On each cuff of a powered leg, webbing has to be held against the outside of a 5 mm metal shell. Two M4 screws come out through the shell, 60 mm apart; take the midpoint between them as datum. Your part goes over the webbing and takes a nut on each screw.

Two cases, one part. On the thigh, 2 mm webbing 38 mm wide runs past between the screws as one closed loop, so it only needs to be kept from creeping. On the shin, a 2 mm strap 76 mm wide ends here, with the screws through it, and pulls with up to 320 N across the line of the screws. People handle these cuffs all day. We need 240 a year, four per machine.

The shin strap sets the grip. With 1,000 N in each screw and a friction of 0.2 on both faces, the clamp holds 0.2 × 2 × 2,000 = 800 N against 320 N.

A flat bar of 14 × 74 × 3 mm does that. It covers nearly the whole 76 mm strap and leaves 7 mm beyond each screw. The holes are 4.5 mm.

On the thigh the narrower webbing leaves 11 mm of bar unsupported on the way to each screw. There the bar starts to yield at about 200 N per screw if the webbing bears evenly, and at 370 N if only its edges do, so those nuts are only nipped up. That is enough to stop creep in a closed loop.

It is laser cut from 5052 sheet with 5 mm corners, tumbled so that no edge cuts webbing or fingers, and anodised.

The part in FreeCAD (millimetres):

```python
"""Webbing clamp."""

import FreeCAD as App
import Part
from FreeCAD import Vector

CLEAR = {3: 3.4, 4: 4.5, 5: 5.5, 6: 6.6, 8: 9, 10: 11}
WEB_CLAMP = (14, 74, 3)
CUFF_STUDS = ((0, -30), (0, 30))


def drill(shape, places, d, depth):
    holes = [Part.makeCylinder(d / 2, depth + 0.5, Vector(x, y, WEB_CLAMP[2] - depth)) for x, y in places]
    return shape.cut(holes)


def rounded(w, h, r, thickness):
    plate = Part.makeBox(w, h, thickness, Vector(-w / 2, -h / 2, 0))
    corners = [e for e in plate.Edges if e.BoundBox.ZLength > thickness / 2]
    return plate.makeFillet(r, corners)


p = rounded(*WEB_CLAMP[:2], 5, WEB_CLAMP[2])
p = drill(p, CUFF_STUDS, CLEAR[4], WEB_CLAMP[2])

result = p
Part.show(result)
```
